Please design the sheet for a motor's fixed core, which is 30 mm long and has twelve wound teeth. We need 129,000 sheets a year, delivered as stacks that hold together for winding.

From the motor's axis: the core is glued on a tube 18.9 mm in diameter, with a key 2 mm wide that stands out to 10.25 mm. Fourteen magnets turn round the core, with their inner faces at 20.75 mm radius; keep 0.5 mm of air. Each tooth takes six turns of wire, 1.2 mm over its enamel, in one layer at 1.25 mm pitch, over 0.2 mm of insulation. The wire is laid in through the slots' openings.

A tooth carries about 0.16 mWb, alternating at 1,000 Hz. Peak torque is 1.9 N m. The finished core is dipped in varnish.

At 1,000 Hz the core needs thin sheet, so I take M270-35A, 0.35 mm thick. The quantity justifies a progressive die, and the die can also lock the stack. Every other tooth has a half-sheared peg at its root, 0.2 mm high, which presses into the next sheet's pit with 0.02 mm of grip. With pegs on every sheet, the die would lock each stack to the next. So one end sheet in each stack of 86, the one that the pegs point to, has six 1.2 mm holes, punched right through, in place of its pegs and pits. Its neighbour's pegs press into them with the same grip. For this the die has six more punches, which work on one sheet in 86. The model draws that sheet as `end_sheet`, and the other 85 as `result`.

The outside is 40.5 mm for the air gap, and the bore is 19 mm for a 0.05 mm bond. Teeth 3.2 mm wide carry 0.16 mWb / (3.2 × 30.1 mm) = 1.66 T. Half turns each way into the 1.9 mm ring under the slots, at 1.4 T, but beside the keyway only about 1.2 mm is left, and saturates.

The slots run from 11.4 to 19.1 mm off the axis, enough for six turns and their insulation. Their mouths are 2 mm wide, so the 1.2 mm wire passes. The keyway is 2.2 mm wide and reaches 10.4 mm, just clear of the key.

The model, in build123d:

```python
"""Lamination."""

import math
from build123d import *

TEETH = 12
SHEET_T = 0.35
CORE_D = 40.5
CORE_BORE = 19
TOOTH_W, SLOT_FLOOR, SHOE_AT, SLOT_MOUTH, SLOT_ROUND = 3.2, 11.4, 19.1, 2, 0.4
KEYWAY_W, KEYWAY_TO = 2.2, 10.4
LOCKS, LOCK_AT, LOCK_D, LOCK_H = 6, 11.5, 1.2, 0.2  # half-sheared interlocks in every other tooth's root
LOCK_GRIP = 0.02
TOOTH_PITCH = 360 / TEETH
HALF_PITCH = math.radians(TOOTH_PITCH / 2)
UP = (Align.CENTER, Align.CENTER, Align.MIN)


def corners(sketch, *places):
    """The corners of a sketch that lie at these x and y."""
    return [v for v in sketch.vertices() if any(math.dist((v.X, v.Y), p) < 1e-6 for p in places)]


def beside_tooth(along, across):
    """A point given along and across a tooth, in the frame of the slot next to it."""
    return (along * math.cos(HALF_PITCH) + across * math.sin(HALF_PITCH), along * math.sin(HALF_PITCH) - across * math.cos(HALF_PITCH))


def slot_flank(inset=0.0):
    """The corners at the floor and under the shoe on one side of a slot."""
    across = TOOTH_W / 2 + inset
    root = (SLOT_FLOOR + inset - across * math.sin(HALF_PITCH)) / math.cos(HALF_PITCH)
    return [beside_tooth(root, across), beside_tooth(SHOE_AT - inset, across)]


def slot_outline():
    """One winding slot about +x, open past the core's rim: x, y and the radius of each corner."""
    shoe_tip = beside_tooth(SHOE_AT, (SHOE_AT * math.sin(HALF_PITCH) - SLOT_MOUTH / 2) / math.cos(HALF_PITCH))
    side = [(*p, SLOT_ROUND) for p in slot_flank()] + [(*shoe_tip, SLOT_ROUND / 2), (CORE_D / 2 + SLOT_ROUND, SLOT_MOUTH / 2, SLOT_ROUND / 2)]
    return [(x, -y, r) for x, y, r in side] + side[::-1]


def locks():
    return PolarLocations(LOCK_AT, LOCKS, TOOTH_PITCH)


def toothed_disc(diameter, bore):
    """Twelve teeth with the keyway under the one on +x."""
    with BuildSketch() as slot:
        Polygon(*[p[:2] for p in slot_outline()], align=None)
        for x, y, radius in slot_outline():
            fillet(corners(slot, (x, y)), radius)
    with BuildSketch() as disc:
        Circle(diameter / 2)
        Circle(bore / 2, mode=Mode.SUBTRACT)
        Rectangle(KEYWAY_TO, KEYWAY_W, align=(Align.MIN, Align.CENTER), mode=Mode.SUBTRACT)
        with PolarLocations(0, TEETH, TOOTH_PITCH / 2):
            add(slot.sketch, mode=Mode.SUBTRACT)
    return disc.sketch


outline = toothed_disc(CORE_D, CORE_BORE)
with BuildPart() as end_sheet:  # one in each stack: takes its neighbour's pegs and has none, so that the stacks come apart
    extrude(outline, SHEET_T)
    with locks():
        Hole(LOCK_D / 2)
with BuildPart() as sheet:
    extrude(outline, SHEET_T)
    with locks():
        Cylinder(LOCK_D / 2, LOCK_H, align=UP, mode=Mode.SUBTRACT)
    with Locations((0, 0, SHEET_T)), locks():
        Cylinder((LOCK_D + LOCK_GRIP) / 2, LOCK_H, align=UP)

result = sheet.part
```
